The arm controller of a mobile robot needs a housing for 2.7 kg of electronics. Datum: centre of the underside; x lengthwise. Slotted rails below take M5 screws at (±135, -10) and (±135, 110). Inside, M4 screws hold five units at (±81, -105), (-79, 120), (103, 120), (-102, 8), (±10, 8), (102, 8), (-165, 155) and (-105, 155). Separate sheets with the sockets close both ends, 360 mm apart. A lid lies at z = 260, with M4 screws at (±165, ±172). The +y side needs a service opening under a 300 x 110 mm door centred at x = -28, z = 62, screwed at ±142 and ±35 from there. Filters of 46 x 88 mm sit at z = 52, at x = -152 on the -y side (with a fan) and x = 152 on the +y side, screwed 37 mm above and below centre. Room: 405 wide, 280 high. 20 a year, indoors.

One laser-cut blank of 2 mm DC01 steel makes floor, both sides and two rims with four bends; all windows are cut while it is flat. It becomes 360 long, 370 wide and 260 high, with an inside bend radius of 2 mm.

The 20 mm rims turn inward. They stiffen the long edges and give the lid's screws a place. The ends stay open, so that the socket sheets can be welded in; they also keep the section square.

An M4 thread in 2 mm sheet would have under three turns, so twenty 5.4 mm holes take clinch nuts for units, lid, door and one filter. The fan's side has plain holes, since its screws go into the fan. The service window is 264 x 94 mm, which leaves the door a rim to close on. The two 34 x 60 mm vents lie diagonally opposite, so that air crosses the box.

The part in build123d (millimetres):

```python
"""Control box body."""

import math
from dataclasses import dataclass
from types import SimpleNamespace as Sizes
from build123d import *

CLEAR = {2: 2.4, 3: 3.4, 4: 4.5, 5: 5.5, 6: 6.6, 8: 9, 10: 11, 12: 13}
CLINCH = Sizes(hole=5.4, shank=0.9, d=7.9, h=2)  # self-clinching nut M4
BOX_UNITS = {"Arm computer": (0, -105, 150, 100, 60), "Safety control unit": (12, 120, 170, 110, 50), "Auxiliary supply": (-56, 8, 80, 80, 42), "Energy absorber": (56, 8, 80, 60, 40),
             "Box fuses": (-135, 155, 48, 36, 30)}  # fuses and I/O terminals stand right behind the service door
EAR = Sizes(l=12, t=2)
SHELF_RAILS = (-270, -170, 100)
BOX = Sizes(x=-35, y=8, l=360, w=370, h=260, t=2, panel=1.5, flange=20, lid=12, screws=(-10, 110), vent=(152, 52), window=(34, 60), fan_pitch=74)
DOOR = Sizes(x=-28, z=62, l=300, h=110, window=(264, 94), screws=(284, 70))
FLIP = Rot(180, 0, 0)
X = Vector(1, 0, 0)
Y = Vector(0, 1, 0)
QUARTERS = ((1, 1), (-1, 1), (-1, -1), (1, -1))


def frame(origin, z, x=None):
    return Plane(origin, x_dir=x, z_dir=z).location


def spots(points, z=0, down=False):
    return [Pos(x, y, z) * (FLIP if down else Pos()) for x, y in points]


@dataclass
class Holes:
    """Like holes. Each place is a mouth with z pointing out of the piece; depth is that of the full diameter."""
    places: list
    d: float
    depth: float
    point: bool = False
    flat: bool = False
    ream: bool = False
    tap: float = 0
    thread: float = 0
    sink: float = 0
    pitch: float = 0


def drill(patterns):
    """Cuts the holes in the part that is being built."""
    for h in patterns:
        r, mouth = h.d / 2, (h.tap or h.d) / 2
        wall = [(h.sink / 2, 0), (mouth, mouth - h.sink / 2)] if h.sink else [(mouth, 0)]
        if h.tap and h.point:
            wall += [(mouth, -h.thread), (r, -h.thread)]
        wall += [(r, -h.depth), (0, -h.depth - 0.6 * r)] if h.point else [(mouth, -h.depth), (0, -h.depth)]
        tool = Solid.revolve(Face(Wire.make_polygon([(x, 0, z) for x, z in [(0, 0.2), (wall[0][0], 0.2), *wall[not h.sink:]]])), 360, Axis.Z)
        with Locations(*h.places):
            add(tool, mode=Mode.SUBTRACT)


def outline(points, plane=Plane.XY):
    """A closed sketch through (x, y) corners; a third number rounds the corner, or chamfers it if negative."""
    points = [p for p, before in zip(points, [points[-1], *points]) if math.dist(p[:2], before[:2]) > 1e-6]
    with BuildSketch(plane) as sketch:
        with BuildLine():
            Polyline([p[:2] for p in points], close=True)
        make_face()
        for x, y, size in (p for p in points if len(p) == 3):
            corner = sketch.vertices().sort_by_distance((x, y, 0))[0]
            fillet(corner, size) if size > 0 else chamfer(corner, -size)
    return sketch.sketch


def oblong(x0, x1, y0, y1, r=0):
    return [(x, y, r) if r else (x, y) for x, y in ((x0, y0), (x1, y0), (x1, y1), (x0, y1))]


def centred(l, w, r=0, x=0, y=0):
    return oblong(x - l / 2, x + l / 2, y - w / 2, y + w / 2, r)


def slab(points, z0, z1, mode=Mode.ADD, plane=Plane.XY):
    """Extrudes an outline between two heights over a plane."""
    extrude(outline(points, plane.offset(z0)), z1 - z0, dir=plane.z_dir, mode=mode)


def ears(length):
    return [(side * (length + EAR.l) / 2, 0) for side in (-1, 1)]


def unit_screws(units):
    return [(x + dx, y) for x, y, length, *_ in units for dx, _ in ears(length)]


LID_SCREWS = [(sx * (BOX.l / 2 - 15), sy * (BOX.w / 2 - 13)) for sx, sy in QUARTERS]
BOX_SCREWS = [(x - BOX.x, y) for x in SHELF_RAILS[1:] for y in BOX.screws]
DOOR_PLACE, DOOR_SCREWS = frame((DOOR.x, BOX.w / 2, DOOR.z), Y, X), [(sx * DOOR.screws[0] / 2, sy * DOOR.screws[1] / 2) for sx, sy in QUARTERS]
VENTS = [frame((side * BOX.vent[0], side * BOX.w / 2, BOX.vent[1]), side * Y, X) for side in (-1, 1)]


def fan_screws(z):
    return spots([(0, -BOX.fan_pitch / 2), (0, BOX.fan_pitch / 2)], z)


def box_holes():
    seats = spots(unit_screws(BOX_UNITS.values()), down=True) + spots(LID_SCREWS, BOX.h - BOX.t, down=True) + [VENTS[1] * s * FLIP for s in fan_screws(-BOX.t)]
    return [Holes(seats + [DOOR_PLACE * s for s in spots(DOOR_SCREWS, -BOX.t, down=True)], CLINCH.hole, BOX.t)]


drilled = True

w, h, t = BOX.w / 2, BOX.h, BOX.t
side = [(w, 0, 2 * t), (w, h, 2 * t), (w - BOX.flange, h), (w - BOX.flange, h - t), (w - t, h - t, t), (w - t, t, t)]
with BuildPart() as body:
    slab(side + [(-y, *rest) for y, *rest in side[::-1]], -BOX.l / 2, BOX.l / 2, plane=Plane.YZ)
    for vent in VENTS:
        slab(centred(*BOX.window, 5), -t, 0, Mode.SUBTRACT, Plane(vent))
    slab(centred(*DOOR.window, 8), -t, 0, Mode.SUBTRACT, Plane(DOOR_PLACE))
    drill([Holes(spots(BOX_SCREWS, t), 6, t), Holes([VENTS[0] * s for s in fan_screws(0)], CLEAR[4], t)] + box_holes() * drilled)

result = body.part
```
